- Backbone of a rigid endoscope. It plugs into a lever socket and carries everything else. 400 a year.
- Datum: crossing of its axis with the arm's; plus is toward the tip.
- Socket: groove Ø7.6 from 32.5 to 33.3; lugs Ø10 to 34.8 on a Ø8 root, square to the arm's plane (seen from behind with the arm up, right 79° wide, left 49°); cone Ø7.6 to Ø6.3 at 38.8.
- Shaft: Ø5, rear end at 29.8.
- Lens tube: Ø4.1, from 8.9 forward.
- Retainer: M6 × 0.5, nose Ø5.3 stopping at 8.4, rear at 3.9.
- Prism seat: Ø7.46, from −9.8 to a stop at 3.7; behind it a clamp ring M8 × 0.5, 3 long.
- Cap: face at −19.3, O-ring groove Ø7.0 from −18.5 to −17.0 with 1 mm cord, then M8 × 0.5.
- Arm: saddle radius 5, leaning 45° rearward, with a Ø6.03 bore for a lens tube.
- Load: 50 N, any direction, 84.4 mm along the arm. Steam at 134 °C.

The socket's groove decides the strength. The load acts 110 mm from it, and the section there is Ø7.6 with a Ø5.03 bore: 50 × 110 / 34.8 = 158 MPa. Stainless 316 yields at about 205 MPa, welds well and stands steam.

It is turned from bar, both ends. From the rear the bores step down: Ø8.6 for the cap's seal, M8, Ø7.5 for the prism seat, M6, then Ø4.4. The step at 3.7 stops the prism seat, and the one at 8.4 the retainer. The Ø8.6 bore squeezes the O-ring to 0.8 mm, and its mouth widens to Ø9.2 so that the ring isn't cut. The Ø4.4 bore leaves the lens tube free by 0.15 mm a side, since the shaft centres it. From the front, a Ø5.03 socket 9 mm deep takes the shaft.

A 3 mm cutter swung round the axis cuts the collar back to two lugs. The Ø6.03 port lies on the arm's axis. It is first made Ø5.8, and reamed to size in line with the arm's bore once the arm is welded on.

The model, in OpenSCAD:

```openscad
// Barrel.

$fn = 96;

BEND = 45;                  // between the shaft's line and the eyepiece
FINE = 0.5;                 // pitch of both threads
GAP = 0.1;
RAMP_L = 0.8;               // 20 degree lead-in of every bore that an O-ring enters
RAMP = 0.3;
LIP_T = 0.8;
ROD_L = 18;
OBJECTIVE_L = 16;
SPACER_L = 3;
TUBE_ROOM = 4.4;
FRONT_WINDOW_T = 0.8;
SPRING_L = 5;               // fitted length, free in the lens tube
RETAINER_M = 6;
PRISM_A = 3;
SEAT_BORE = 7.5;
SEAT_L = 13.5;
BARREL_D = 10;
BARREL_REAR = -19.3;
BARREL_FRONT = 32.5;
TAPER_L = 1.2;
TAPER_D = 9.4;
NECK_D = 7.6;               // the lever socket locks behind two lugs
GROOVE_W = 0.8;
LUG_L = 1.5;
LUG_ROOT = 8;
LUG_CUTTER = 3;
LUG_SWINGS = [[-50, 35], [145, 230]];   // of the cutter between them; the lug toward -Y is narrower, as a key
CONE_D = 6.3;
CONE_END = 38.8;
TIP = 76;
SOCKET_D = 5.03;
SOCKET_L = 9;
CAP_M = 8;
CAP_BORE = 8.6;
CAP_BORE_L = 2.6;
ARM_FLOOR = 13;
PORT_D = 6.03;
SHAFT_AT = CONE_END - SOCKET_L;
SHAFT_L = TIP - SHAFT_AT;
SHAFT_LIP = SHAFT_L - FRONT_WINDOW_T - LIP_T;
BARREL_FLOOR = SHAFT_AT + SHAFT_LIP - OBJECTIVE_L - 2 * ROD_L - 3 * SPACER_L - SPRING_L;
PRISM_FACE = PRISM_A * (0.5 + sin(BEND));
SEAT_FRONT = round((PRISM_FACE + GAP) * 10) / 10;
SEAT_REAR = SEAT_FRONT - SEAT_L;
LUG_AT = BARREL_FRONT + GROOVE_W;
eps = 0.01;

function plain(d, z0, z1) = [[d, z0], [d, z1]];

// diameters and heights
BARREL_OUT = [
    [BARREL_D - 2 * GAP, BARREL_REAR],
    each plain(BARREL_D, BARREL_REAR + GAP, BARREL_FRONT - TAPER_L),
    [TAPER_D, BARREL_FRONT],
    each plain(NECK_D, BARREL_FRONT, LUG_AT),
    each plain(BARREL_D, LUG_AT, LUG_AT + LUG_L),
    [NECK_D, LUG_AT + LUG_L],
    [CONE_D, CONE_END]
];
CAP_SEAT = [
    [CAP_BORE + 2 * RAMP, BARREL_REAR],
    each plain(CAP_BORE, BARREL_REAR + RAMP_L, BARREL_REAR + CAP_BORE_L)
];
CAP_TAPPED = SEAT_REAR + 2 * FINE;
SOCKET = plain(SOCKET_D, SHAFT_AT, CONE_END);
BARREL_IN = [
    each CAP_SEAT,
    each plain(CAP_M, BARREL_REAR + CAP_BORE_L, CAP_TAPPED),
    each plain(SEAT_BORE, CAP_TAPPED, SEAT_FRONT),
    each plain(RETAINER_M, SEAT_FRONT, BARREL_FLOOR - 2 * FINE),
    each plain(RETAINER_M - FINE, BARREL_FLOOR - 2 * FINE, BARREL_FLOOR),
    each plain(TUBE_ROOM, BARREL_FLOOR, SHAFT_AT),
    each SOCKET
];

function polar(r, angle) = [r * cos(angle), r * sin(angle)];
function arc(r, start, end, steps = 32) =
    [for (i = [0:steps]) polar(r, start + (end - start) * i / steps)];
function reversed(list) = [for (i = [len(list) - 1:-1:0]) list[i]];

module barrel() {
    rotate_extrude()
        polygon([for (p = concat(BARREL_OUT, reversed(BARREL_IN))) [p[0] / 2, p[1]]]);
}

// path of a round cutter about the barrel's axis
module swing(start, end) {
    inner = LUG_ROOT / 2;
    outer = inner + LUG_CUTTER;
    translate([0, 0, LUG_AT - eps])
        linear_extrude(LUG_L + 2 * eps) {
            polygon(concat(arc(outer, start, end), arc(inner, end, start)));
            for (angle = [start, end])
                rotate(angle)
                    translate([(inner + outer) / 2, 0])
                        circle(d = LUG_CUTTER);
        }
}

module port() {
    rotate([0, 180 - BEND, 0])
        cylinder(d = PORT_D, h = ARM_FLOOR);
}

difference() {
    barrel();

    // the collar is cut back to two lugs
    for (s = LUG_SWINGS)
        swing(s[0], s[1]);

    // port, on the arm's axis
    port();
}
```
